- Holds a depth camera behind the front window of a delivery robot.
- Datum: the flat top of the robot's aluminium roof plate, and the plane of the camera's back.
- Camera: 124 wide, 29 high, 26 deep, 105 g, its centre 84 above the roof. Two M4 threads in its back, 95 apart at mid-height. Its USB plug leaves the middle of the back.
- Roof: two M4 threads, 95 apart, 21 behind the camera's back.
- The camera must be turned by at least 1° either way when the robot is calibrated, and then stay within 0.2°.
- Shocks of 5 g when the wheels cross a sill.
- Room: up to 115 above the roof.
- Dry, inside a closed cover. 300 a year.

Two flat faces at right angles, one on the roof and one behind the camera, call for a single bent angle. I cut it from 2 mm S235 and zinc-plate it, which is enough in a dry place.

The upright leg is as wide as the camera, 124, and ends level with its top, 98.5 above the roof. Under 5 g the camera pushes with 5 N, and the leg's own 0.19 kg with 9 N spread over its height. Together they bend the leg by 0.11 mm at 84 mm height, about 0.11°, and the foot adds about 0.05° between the bend and its screws. That is 0.16° in all, within the 0.2°, and it springs back, so no gussets are needed.

The foot is 30 long. Its two slots, 4.5 by 8, run fore and aft. Each lets the foot shift 2 mm either way on its screw; shifted against each other, 4 mm over 95 turn the camera by 2.4°. Plain 4.5 mm holes hold the camera itself, and an 18 mm hole between them passes the USB plug.

CAD program (OpenSCAD, mm):

```openscad
// Camera bracket.

$fn = 96;

SIDES = [-1, 1];  // left, right
WINDOW_Z = 948;
PLATE_T = 4;  // bottom plate, bridges, deck and roof are all this thick
ROOF_Z = 860;
TRAY_T = 2;
CAMERA_SIZE = [124, 29, 26];
CAMERA_PITCH = 95;
CAMERA_FOOT = 30;
USB_HOLE = 18;
eps = 0.01;

ROOF_TOP = ROOF_Z + PLATE_T;
CAMERA_SCREWS = [for (side = SIDES) [side * CAMERA_PITCH / 2, CAMERA_FOOT - 9]];

top = WINDOW_Z + CAMERA_SIZE[1] / 2 - ROOF_TOP;

// A rectangle from the origin to size, with its corner at the origin rounded.
module rounded_corner(size, r) {
    hull() {
        translate([r, r]) circle(r);
        polygon([[size[0], 0], size, [0, size[1]]]);
    }
}

// The section of a strip bent to an inside radius of t; the legs are measured on the outside.
module bent(foot, height, t) {
    difference() {
        rounded_corner([foot, height], 2 * t);
        translate([t, t]) rounded_corner([foot, height], t);
    }
}

module slot(length, d) {
    hull()
        for (side = SIDES)
            translate([0, side * (length - d) / 2]) circle(d = d);
}

module wall_hole(x, d) {
    translate([x, -eps, WINDOW_Z - ROOF_TOP])
        rotate([-90, 0, 0])
            cylinder(d = d, h = TRAY_T + 2 * eps);
}

module bracket() {
    difference() {
        rotate([90, 0, 90])
            linear_extrude(CAMERA_SIZE[0], center = true)
                bent(CAMERA_FOOT, top, TRAY_T);

        for (screw = CAMERA_SCREWS) {
            // the camera is aimed in these slots
            translate([screw[0], screw[1], -eps])
                linear_extrude(TRAY_T + 2 * eps)
                    slot(8, 4.5);
            wall_hole(screw[0], 4.5);
        }
        wall_hole(0, USB_HOLE);
    }
}

bracket();
```
